- It holds the front bearing of a servo motor in its bracket.
- Datum: shaft axis and the bearing's inner face.
- Bearing: outer ring 35 across, its face free for contact outside 28.6; the inner ring, 21.4 across, turns.
- Bracket: the hub's end lies 0.2 below the bearing's face. Three bosses, 8 across, stand in it at radius 21.5, 120 degrees apart.
- The rotor's end plate, 58 across, spins 4 mm from the bearing's face at up to 4,000 rpm. The stator's bore round it is 65.
- Load: 78 N along the shaft, away from the bracket.
- Greasy air, about 90 C.
- 20,000 a year.

With only 4 mm before a spinning plate, this has to be a flat ring with nothing proud of it. It is blanked from 3 mm S355, which leaves 1 mm to the rotor, then drilled, countersunk and zinc plated. Three countersunk M3 screws reach the bracket's bosses with their heads flush; pan heads would strike the rotor.

The 29 mm hole clears the turning inner ring by 3.8 all round and still covers nearly the whole face of the outer ring. Since the bearing stands 0.2 proud of the hub, the screws pull the ring onto the bearing and not onto the casting, so the bearing cannot shift when the load reverses.

The outside is 54. That leaves 2.1 of metal beyond each countersink and 5.5 to the stator's bore. The 78 N is only 26 N a screw; clamping governs, not strength.

CAD program (OpenSCAD, mm):

```openscad
// Bearing keeper. z = 0 on the bearing's outer ring; its screws take 0.4 N m.

$fn = 180;

CLEAR = 3.4;  // clearance holes
SUNK_SCREW = 3;
COUNTERSINK_D = 2.24 * SUNK_SCREW;
KEEPER_OD = 54;
KEEPER_ID = 29;
KEEPER_T = 3;
KEEPER_RADIUS = 21.5;
eps = 0.01;

module ring_of(radius, count, start = 0) {
    for (k = [0 : count - 1])
        rotate([0, 0, start + 360 * k / count])
            translate([radius, 0, 0])
                children();
}

// 90 degree countersunk hole, its head at z = KEEPER_T
module countersunk_hole() {
    translate([0, 0, -eps])
        cylinder(d = CLEAR, h = KEEPER_T + 2 * eps);
    translate([0, 0, KEEPER_T - COUNTERSINK_D / 2])
        cylinder(r1 = 0, r2 = COUNTERSINK_D / 2 + eps, h = COUNTERSINK_D / 2 + eps);
}

module keeper() {
    difference() {
        linear_extrude(KEEPER_T)
            difference() {
                circle(d = KEEPER_OD);
                circle(d = KEEPER_ID);
            }
        ring_of(KEEPER_RADIUS, 3, 90)
            countersunk_hole();
    }
}

keeper();
```
